We need 40,000 cores a year for the drive wheels of a 14 kg robotic mower, two per machine, each passing up to 9 N m from a steel hub to a soft tyre and carrying up to 140 N in wet grass. With distances outward from the tread's inner edge, the tyre seats on 192 mm diameter over 48 mm of width; the hub is a hexagon of 18 mm across flats from 10 to 31.5 mm, then 14 mm round to 33.5 mm, where an 18 mm washer clamps it. A cap snaps on by an inner lip of 152.1 mm diameter whose outer face is at 44.75 mm, a trim ring of 158 to 184 mm diameter rests at 47 mm, and the fixed motor mount's nose, about 27 mm across, ends 2 mm short of the tread and must be kept free of wound-up grass.

Torque enters through the hub's hexagon, so the core is injection moulded round it. Over 21.5 mm of length, 9 N m presses the plastic with about 8 MPa at the corners, which PP-GF30 bears easily. A TPE tyre can be moulded onto PP and bonds to it.

A 3.5 mm web joins hub and rim. Nine spokes 26 mm deep stiffen it against side loads, on the inner side where they don't show. The rim is about 3 mm thick and tapers both ways from the mould's parting in the web.

Nine hooks hold the cap, overhanging its lip by 0.7 mm. Each has a window through the web beneath it, so the mould forms the barb without a slide. Nine short ribs support the trim ring.

A collar of 32 mm bore reaches 6 mm past the tread and overlaps the mount's nose by 4 mm, to keep grass from winding onto the shaft.

CAD program (build123d, mm):

```python
"""Wheel core."""

import math
from build123d import *

WALL = 3.5
WHEEL_W = 48
RIM_R = 96
LUGS = 18
WEB_Z = 30
HUB_Z = 10
HUB_AF = 18
HUB_SHOULDER = WEB_Z + 1.5
HUB_SPIGOT = 14
CAP_SEAT_R = 76


def oblong(w, l, r=0, x=0, y=0):
    return [(x + sx * w / 2, y + sy * l / 2, r) for sx, sy in ((1, -1), (1, 1), (-1, 1), (-1, -1))]


def circle_of(r, count, first=0, y=0):
    return [(r * math.cos(a), y + r * math.sin(a)) for a in (math.radians(first + 360 * k / count) for k in range(count))]


def outline(corners, grow=0.0, z=0.0):
    """A closed outline through corners (x, y, radius), grown all round."""
    points = [Vector(c[0], c[1]) for c in corners]
    hand = math.copysign(1, sum(a.cross(b).Z for a, b in zip(points, points[1:] + points[:1])))
    arcs, edges = [], []
    for k, corner in enumerate(corners):
        a, b = (points[k] - points[k - 1]).normalized(), (points[(k + 1) % len(points)] - points[k]).normalized()
        na, nb = (Vector(v.Y, -v.X) * hand for v in (a, b))
        tip = points[k] + (na + nb) * (grow / (1 + na.dot(nb))) + Vector(0, 0, z)
        radius = max(corner[2] + grow * math.copysign(1, a.cross(b).Z * hand), 0.2) if len(corner) > 2 and corner[2] else 0
        back = radius * math.tan(math.acos(min(a.dot(b), 1)) / 2)
        arcs.append((tip - a * back, a, tip + b * back, radius))
    for (start, way, end, radius), following in zip(arcs, arcs[1:] + arcs[:1]):
        edges += [Edge.make_tangent_arc(start, way, end)] if radius else []
        edges += [Edge.make_line(end, following[0])] if (end - following[0]).length > 1e-6 else []
    return Wire(edges)


def prism(corners, *levels, on=Plane.XY):
    """An extrusion with draft and chamfers: each level is (height, how far the outline has grown there)."""
    if len(levels) == 2 and levels[0][1] == levels[1][1]:
        return Solid.extrude(on * Face(outline(corners, *levels[0][::-1])), on.z_dir * (levels[1][0] - levels[0][0]))
    return Solid.make_loft([on * outline(corners, grow, z) for z, grow in levels], ruled=True)


def turned(*profile):
    """A half section (r, z, radius) revolved about z."""
    return Solid.revolve(Plane.XZ * Face(outline(profile)), 360, Axis.Z)


def post(d, root, tip, draft=0.6):
    """A round post along z, d across at its tip and thicker toward its root; a core pin has the same shape."""
    return turned((0, root), (d / 2 + abs(tip - root) * math.tan(math.radians(draft)), root), (d / 2, tip), (0, tip))


def pin(d, z0, z1):
    return post(d, z0, z1, 0)


def rib(length, t, root, tip):
    """A drafted rib along x, t thick at its tip."""
    return prism(oblong(length, t), (root, abs(tip - root) * 0.01), (tip, 0))


def hexagon(across):
    return circle_of(across / math.sqrt(3), 6)


WHEEL_PARTING = WEB_Z + WALL / 2
RING_Z, BARB_Z = WHEEL_W - 1, 45
HOOKS = PolarLocations(CAP_SEAT_R, LUGS // 2, 180 / LUGS).locations


def barrel(r, sag):
    """Three points of a face that is drafted both ways from the wheel's parting."""
    return [(r - sag, 0), (r, WHEEL_PARTING), (r - sag / 2, WHEEL_W)]


def hook_windows():
    """The room under each barb, right through the web."""
    room = turned((CAP_SEAT_R - 0.15, WEB_Z), (CAP_SEAT_R + 3.6, WEB_Z), (CAP_SEAT_R + 3, BARB_Z), (CAP_SEAT_R, BARB_Z))
    return [room & (hook * prism(oblong(12, 13), (WEB_Z, 0.2), (BARB_Z, 0))) for hook in HOOKS]


def hub_body():
    return prism(hexagon(HUB_AF), (HUB_Z, 0), (HUB_SHOULDER, 0)) + pin(HUB_SPIGOT, HUB_SHOULDER, WEB_Z + WALL)


web = WEB_Z + WALL
with BuildPart() as core:
    add(turned(*barrel(RIM_R, 0.4), (RIM_R - 3.2, WHEEL_W), (RIM_R - 3.5, web), (0, web), (0, WEB_Z), (RIM_R - 3.6, WEB_Z), (RIM_R - 3.2, 0)))
    add(prism([(x, y, 0.5) for x, y in hexagon(HUB_AF)], (HUB_Z, 2.4), (WEB_Z, 2.7)))  # boss round the hub
    add(hub_body(), mode=Mode.SUBTRACT)
    add(turned((16, WEB_Z), (18.6, WEB_Z), (18.2, -6), (16.4, -6)))  # grass labyrinth over the mount's nose
    with PolarLocations(55.7, LUGS // 2):  # spokes
        add(rib(77, 1.8, WEB_Z, 4))
    r = CAP_SEAT_R  # hooks that the cap snaps over, each above a window
    collar = turned((r - 1.7, web), (r + 0.75, web), (r + 0.75, BARB_Z + 0.6), (r - 0.3, WHEEL_W), (r - 1.4, WHEEL_W))
    for hook in HOOKS:
        add(collar & (hook * prism(oblong(8, 12), (web, 0), (WHEEL_W, -0.15))))
    add(hook_windows(), mode=Mode.SUBTRACT)
    with PolarLocations(88, LUGS // 2, 180 / LUGS):  # rests of the ring
        add(rib(12, 1.8, web, RING_Z))

result = core.part
```
